The lower edge of a mobile robot's floating bumper skirt needs closing inward, so that it doesn't catch on sills and feet. The skirt is an ABS cylinder of 257 mm inside radius and 3 mm wall, ending 43 mm above the floor; it parts into two halves for service, and each half keeps its own piece of the edge. The lowest point must stay 25 mm above the floor. Inside, swivelling casters sweep out to a radius of 239.3 mm at that height, and the skirt can shift 4 mm in any direction when touched. Expect scuffs, kicks and wiping with disinfectant indoors; 400 pieces are needed a year.

The piece has to turn the edge inward yet stay clear of the casters with the skirt pushed fully over. I slope it from a radius of 256.5 mm at the skirt's edge to 246 mm at the bottom. With the 2 mm wall, the inside there is 243.7 mm, which leaves 4.4 mm to the casters for a 4 mm shift.

Above the slope, a 12 mm lap goes up inside the skirt and is bonded to it. ABS on ABS bonds well and takes scuffs without showing a paint layer.

A full ring is a shallow dish, so it is vacuum formed in one piece, its floor is trimmed off, and it is cut in half. One forming gives both pieces, 1 mm apart at the cut. The lap widens by 0.4 mm toward its top, as draft for the mould.

The model, in CadQuery:

```python
"""Skirt rim."""

import cadquery as cq

WALL = 3
BOND = 0.2
BASE_R = 260
RIM_Z = 25
SKIRT_Z = 43
LINING_R = BASE_R - WALL - BOND
RIM_R, RIM_TOP, RIM_WALL = 246, 55, 2


def rim_profile(inset):
    """(radius, z) of the chamfer under the skirt and of its drafted lap."""
    return [
        (RIM_R - 1.15 * inset, RIM_Z),
        (LINING_R - 0.3 - inset, SKIRT_Z + inset / 4),
        (LINING_R + 0.1 - inset, RIM_TOP),
    ]


half = cq.Workplane("XY", origin=(0, 0.5, RIM_Z)).box(
    2 * BASE_R, BASE_R - 0.5, RIM_TOP - RIM_Z, centered=(True, False, False)
)

result = (
    cq.Workplane("XZ")
    .polyline(rim_profile(0) + rim_profile(RIM_WALL)[::-1])
    .close()
    .revolve(360, (0, 0, 0), (0, 1, 0))
    .intersect(half)
)
```
